- Keeps lava rock, 25 mm lumps and larger, off the spark electrode and flame sensor of a gas burner, yet lets the flame spread to the rest of the burner.
- Datum: pan floor below the probes; x along the burner, z up.
- Burner tube: 25 mm across, axis at z 28, passing right through. Ports at x 0, ±30 and on toward −x, pointing 40° to either side of the top. An end plate 32 mm wide closes the tube at x 60.
- Electrode at y −25, up to z 42; its tip sparks to the tube across about 4 mm.
- Sensor at y 20, up to z 56.
- M5 threads in the floor at x 0, y ±58.
- Taken off from above for service. Open flame, rain.
- 500 a year.

A perforated box does this with one piece of sheet. It is laser cut from 1.2 mm 304 stainless and folded, with no press tool.

The box is 90 mm square and 66 mm high. It encloses three pairs of ports, stops 15 mm short of the tube's end plate, and clears the sensor by 9 mm. Its side is 18 mm from the electrode's wire, so the spark still prefers the 4 mm gap to the tube.

The ends have 32 mm notches, open at the bottom, so the hood drops over the tube. The largest gap there passes a 17 mm ball, less than the smallest rock. The perforations are 8 mm. Those in the ends beside the notch lie near the line of the ports and let the flame through.

Two feet take the screws from above. Their holes are 6.5 mm, because several bends lie between them. The ends stop 0.5 mm above the floor, so only the feet bear.

The part in FreeCAD (millimetres):

```python
"""Hood. A perforated box that keeps rock off the probes: two sides with feet, two ends notched for the tube."""

import FreeCAD as App
import Part
from FreeCAD import Vector
from math import hypot

T = 1.2
BEND_R = 2
SEAM = 0.2
RELIEF = 5
CORNER_R = 3
M5_LOOSE = 6.5
TUBE_UP = 28
PORT_PITCH = 30
HOOD_W, HOOD_H, HOOD_FOOT, HOOD_SCREW = 3 * PORT_PITCH, 66, 22, 58  # square; its ends stand half a pitch past the outer ports inside
HOOD_HOLE, HOOD_PITCH, HOOD_COLUMNS, HOOD_ROWS, HOOD_NOTCH, HOOD_GAP = 8, 14, 5, 3, 32, 0.5
HOOD_SIDE_HOLES = [
    ((i - (HOOD_COLUMNS - 1) / 2) * HOOD_PITCH, HOOD_H / 2 + (j - (HOOD_ROWS - 1) / 2) * HOOD_PITCH)
    for i in range(HOOD_COLUMNS)
    for j in range(HOOD_ROWS)
]
HOOD_END_HOLES = [(u, z) for u, z in HOOD_SIDE_HOLES if hypot(u, max(z - TUBE_UP, 0)) > (HOOD_NOTCH + HOOD_HOLE) / 2 + T]


def bend(sheet, outside, inside):
    """Round a fold of the sheet, given its outer and inner corners in XZ."""
    for (x, z), radius in ((outside, BEND_R + T), (inside, BEND_R)):
        corner = Vector(x, 0, z)
        fold = min(sheet.Edges, key=lambda edge: edge.CenterOfMass.distanceToPoint(corner))
        sheet = sheet.makeFillet(radius, [fold])
    return sheet


def folded(width, *lower):
    """A strip of sheet, folded over at the top, with its outer face on x = 0."""
    top = HOOD_H - T
    outline = [(-T, top), (-RELIEF, top), (-RELIEF, HOOD_H), (0, HOOD_H), *lower, (-T, top)]
    profile = Part.makePolygon([Vector(x, -width / 2, z) for x, z in outline])
    strip = Part.Face(profile).extrude(Vector(0, width, 0))
    return bend(strip, (0, HOOD_H), (-T, top))


wall_w = HOOD_W - 2 * (T + SEAM)
end = folded(wall_w, (0, HOOD_GAP), (-T, HOOD_GAP))
side = folded(wall_w, (0, T), (HOOD_FOOT, T), (HOOD_FOOT, 0), (-T, 0))
side = bend(side, (-T, 0), (0, T))

top_w = HOOD_W - 2 * RELIEF
columns = [(i - (HOOD_COLUMNS - 1) / 2) * HOOD_PITCH for i in range(HOOD_COLUMNS)]
hood = Part.makeBox(top_w, top_w, T, Vector(-top_w / 2, -top_w / 2, HOOD_H - T))
hood = hood.cut([Part.makeCylinder(HOOD_HOLE / 2, T, Vector(x, y, HOOD_H - T)) for x in columns for y in columns])

reliefs = [
    Part.makeBox(2 * RELIEF, 2 * RELIEF, 2 * RELIEF, Vector(-RELIEF, y - RELIEF, HOOD_H - RELIEF))
    for y in (-HOOD_W / 2, HOOD_W / 2)
]
walls = []
for turn, holes, wall in ((0, HOOD_END_HOLES, end), (90, HOOD_SIDE_HOLES, side)):
    perforation = [Part.makeCylinder(HOOD_HOLE / 2, T, Vector(-T, u, z), Vector(1, 0, 0)) for u, z in holes]
    wall = wall.cut(reliefs).cut(perforation).translated(Vector(HOOD_W / 2, 0, 0))
    for angle in (turn, turn + 180):
        walls.append(wall.rotated(Vector(0, 0, 0), Vector(0, 0, 1), angle))
hood = hood.multiFuse(walls).removeSplitter()

# upright edges at the tips of the feet
corners = [
    edge
    for edge in hood.Edges
    if edge.BoundBox.ZLength > T / 2 and abs(edge.CenterOfMass.y) > HOOD_W / 2 + HOOD_FOOT - 0.01
]
hood = hood.makeFillet(CORNER_R, corners)

r = HOOD_NOTCH / 2
x = -HOOD_W
left, right = Vector(x, -r, TUBE_UP), Vector(x, r, TUBE_UP)
straight = Part.makePolygon([left, Vector(x, -r, 0), Vector(x, r, 0), right])
arch = Part.Arc(right, Vector(x, 0, TUBE_UP + r), left).toShape()
notch = Part.Face(Part.Wire(straight.Edges + [arch])).extrude(Vector(2 * HOOD_W, 0, 0))

screws = [Part.makeCylinder(M5_LOOSE / 2, T, Vector(0, y, 0)) for y in (-HOOD_SCREW, HOOD_SCREW)]

result = hood.cut(notch).cut(screws)
Part.show(result)
```
